Two of these plates, one in front and one behind, keep the post of a weight rack upright on its cross member. Positions are from the point where the post's centre line meets the cross member's axis; z is up.

- The cross member is a 40 mm square hollow tube with a 3 mm wall. The post, 40 mm square with a 2 mm wall, stands on it at z = 20. Their faces are flush.
- M10 bolts pass through the cross member at x = ±33, z = 0, and through the post at x = 0, z = 33 and 80. Washers are 20 across.
- With all plates on one side of the rack, one plate pulls the post down with 3.5 kN. It must not yield at 1.5 times that.
- Each bolt clamps with about 10 kN, which must not crush the hollow tubes.
- Room: the floor is at z = -32 and a peg's flange begins at z = 188.
- Exposed edges must be safe to touch. 40,000 a year.

This is a flat tie, so I blank it from 4 mm S235 strip and pierce its four 10.5 holes at one station, which keeps their spacing true. Tumbling takes off the burrs, and a powder coat follows.

The foot is 100 wide, which leaves 17 from each lower bolt to the side. Above the cross member the plate narrows to 40, flush with the post, and ends at z = 98, 18 above the top bolt. The corners have radii of 8, and the necks 15.

At a post bolt the section is 29.5 x 4 = 118 mm², so 3.5 kN gives 30 MPa. Strength does not need 4 mm. The thickness is there for the clamp: a washer alone would press on the middle of a hollow wall, while a stiff plate passes part of the force to the tube's side walls.

The part in OpenSCAD (millimetres):

```openscad
// Support plate, drawn lying flat: y here is the brief's z, and the thickness runs along z.

$fn = 96;

TUBE = 40;
HALF = TUBE / 2;
HOLE = 10.5;  // ISO 273 fine: the shanks stop the upright leaning once a joint slips
CROSS_PITCH = 66;
CROSS_BOLTS = [-CROSS_PITCH / 2, CROSS_PITCH / 2];
SUPPORT_W = 100;
SUPPORT_T = 4;  // on the stout side, to pass the bolts' clamp to the tubes' side walls
SUPPORT_FOOT = -15;
SUPPORT_NECK = 33;
SUPPORT_TOP = 98;
SUPPORT_R = 8;
NECK_R = 15;
STEM_BOLTS = [33, 80];
SUPPORT_SIDE = [
    [SUPPORT_W / 2, SUPPORT_FOOT],
    [SUPPORT_W / 2, HALF],
    [HALF, SUPPORT_NECK],
    [HALF, SUPPORT_TOP]
];
SUPPORT_OUTLINE = concat(
    SUPPORT_SIDE,
    [for (i = [len(SUPPORT_SIDE) - 1 : -1 : 0]) [-SUPPORT_SIDE[i][0], SUPPORT_SIDE[i][1]]]
);
SUPPORT_HOLES = concat([for (x = CROSS_BOLTS) [x, 0]], [for (z = STEM_BOLTS) [0, z]]);
eps = 0.1;

module plate() {
    // Neck corners, then the foot and top corners
    linear_extrude(SUPPORT_T)
        offset(r = SUPPORT_R) offset(delta = -SUPPORT_R)
            offset(r = -NECK_R) offset(delta = NECK_R)
                polygon(SUPPORT_OUTLINE);
}

difference() {
    plate();
    for (p = SUPPORT_HOLES)
        translate([p[0], p[1], -eps])
            cylinder(d = HOLE, h = SUPPORT_T + 2 * eps);
}
```
